Joins a voice coil to the arm block of a disk drive; 1,000,000 a year.

Datum: pivot axis, arms along 0°, z from the coil's underside.
- Coil 2.5 mm thick, winding 3.2 mm wide. Outline corners (-9.6, ±5.3), (-27, ±14.6), (-30.8, 0), turned 6.5° about the pivot.
- Aluminium dovetail, z 0 to 2.5, x -6.6 to -8.6, widening from 7 to 9.2 mm.
- Magnets leave z -0.5 to 3.0 free beyond radius 14.5; nearer in, there is 3 mm more above and below.
- Carry a tungsten disc, 6 x 2.5, at (-12.8, 9.6) and a steel roller, 2 x 2.5, at radius 31.5, 166°.
- Rubber stops end the swing: 3.5 mm across at radius 20.6, 131°; 6 mm across at radius 24.7, 225.8°. Crash load 180 N.
- Parked, a latch hook can swing in to radius 22.0, its face at 147°. Catch it after 6° of travel. Withdrawn, it stays beyond radius 23.3.
- The coil gets warm.

Four things have to end up in one rigid plate, which between the magnets is no thicker than the coil. Injection moulding round coil, disc, roller and dovetail does that in one shot. PPS with 40% glass is stiff and stands the coil's heat.

The plate is 2.5 mm thick, which leaves 0.5 mm to each magnet. Inside radius 14.5 mm there is more height, so the root thickens to 4.5 mm. It closes over the dovetail above and below, and the arm block cannot slide out.

The two radial edges are the stop faces. They lie at 135.8° and 218.8°, each placed so that it meets its round stop exactly at the end of travel.

Behind the first edge stands a barb reaching to radius 22.9 mm, 0.4 mm short of the withdrawn hook. Its back face is undercut by 0.6 mm over a height of 1.3 mm, so a load pulls the hook in. It meets the hook after 6°. Rims of 0.8 mm surround disc and roller, whose chamfers lock them in.

The part in FreeCAD (millimetres):

```python
"""Coil holder."""

from math import asin, atan2, cos, degrees, hypot, radians, sin, tan

import FreeCAD as App
import Part
from FreeCAD import Vector

PARK_ANGLE = 19
INNER_ANGLE = 58
ARM_BACK = -6.6
DOVETAIL = [(ARM_BACK, 3.5), (-8.6, 4.6), (-8.6, -4.6), (ARM_BACK, -3.5)]
COIL_T = 2.5
WINDING_W = 3.2
HOLDER_R = 31.5
COIL, COIL_SKEW = [(-9.6, 5.3, 4), (-27, 14.6, 4.5), (-30.8, 0, 25), (-27, -14.6, 4.5), (-9.6, -5.3, 4)], 6.5
BARB = [(22.9, 141.8), (21.6, 140.3), (21.6, 155), (40, 155)]  # radius, angle
HOLDER_ROOT, ROOT_RISE = [(ARM_BACK, 5.5), (-12.6, 5.5, 1), (-14.1, -0.5, 1), (ARM_BACK, -6.5)], 1
WEIGHT_AT, WEIGHT_D = (-12.8, 9.6), 6  # it balances the head stack about its pivot
SLUG_AT, SLUG_D = (31.5 * cos(radians(166)), 31.5 * sin(radians(166))), 2  # the magnets' ears pull it, and so the arm onto its outer stop
INNER_STOP = (5.9, -24)
INNER_SLEEVE_D = 6
OUTER_STOP = (-17.8, 10.3)
OUTER_SLEEVE_D = 3.5


def polar(radius, angle):
    return radius * cos(radians(angle)), radius * sin(radians(angle))


def outline(corners):
    """A polygon of corners (x, y), or (x, y, radius) where they are rounded."""
    points = [Vector(*corner[:2]) for corner in corners]
    arcs, ends = [], []
    for i, (x, y, *radius) in enumerate(corners):
        point = points[i]
        if not radius:
            arcs.append(None)
            ends.append((point, point))
            continue
        r = radius[0]
        back = (points[i - 1] - point).normalize()
        ahead = (points[(i + 1) % len(points)] - point).normalize()
        half = back.getAngle(ahead) / 2
        start, end = point + back * (r / tan(half)), point + ahead * (r / tan(half))
        middle = point + (back + ahead).normalize() * (r / sin(half) - r)
        arcs.append(Part.Arc(start, middle, end).toShape())
        ends.append((start, end))
    edges = []
    for i, arc in enumerate(arcs):
        if arc:
            edges.append(arc)
        edges.append(Part.LineSegment(ends[i][1], ends[(i + 1) % len(ends)][0]).toShape())
    return Part.Face(Part.Wire(edges))


def make_coil():
    face = outline(COIL)
    opening = face.makeOffset2D(-WINDING_W)
    coil = face.extrude(Vector(0, 0, COIL_T)).cut(opening.extrude(Vector(0, 0, COIL_T)))
    return coil.rotated(Vector(0, 0, 0), Vector(0, 0, 1), COIL_SKEW)


def touching(stop, d, turn, side):
    """The angle, on a lever, of the radial edge that meets a round stop when the lever has turned so far."""
    x, y = stop
    return degrees(atan2(y, x)) % 360 + side * degrees(asin(d / 2 / hypot(x, y))) - turn


def make_insert(d, edge):
    """A round piece as thick as the coil; the holder grips it by its chamfers."""
    piece = Part.makeCylinder(d / 2, COIL_T)
    return piece.makeChamfer(edge, [e for e in piece.Edges if isinstance(e.Curve, Part.Circle)])


def make_weight():
    return make_insert(WEIGHT_D, 0.4)


def make_slug():
    return make_insert(SLUG_D, 0.2)


def holder_inserts():
    return [make_coil(), make_weight().translated(Vector(*WEIGHT_AT)), make_slug().translated(Vector(*SLUG_AT))]


# moulded round coil, weight, slug and the arm block's dovetail, with a horn for each stop and a barb for the latch
outer, inner = touching(OUTER_STOP, OUTER_SLEEVE_D, PARK_ANGLE, 1), touching(INNER_STOP, INNER_SLEEVE_D, INNER_ANGLE, -1)
corners = [(18, outer), (BARB[0][0], outer), *BARB, (40, 190), (40, inner), (13, inner)]
holder = outline([(ARM_BACK, 5.5), *[polar(*corner) for corner in corners], (ARM_BACK, -7.5)])
holder = holder.extrude(Vector(0, 0, COIL_T)).common(Part.makeCylinder(HOLDER_R, COIL_T))
for point, d in ((WEIGHT_AT, WEIGHT_D), (SLUG_AT, SLUG_D)):
    holder = holder.fuse(Part.makeCylinder(d / 2 + 0.8, COIL_T, Vector(*point)))

root = outline(HOLDER_ROOT).extrude(Vector(0, 0, COIL_T + 2 * ROOT_RISE))
holder = holder.fuse(root.translated(Vector(0, 0, -ROOT_RISE))).removeSplitter()
for piece in holder_inserts():
    holder = holder.cut(piece)
holder = holder.cut(outline(DOVETAIL).extrude(Vector(0, 0, COIL_T)))

result = holder.removeSplitter()
Part.show(result)
```
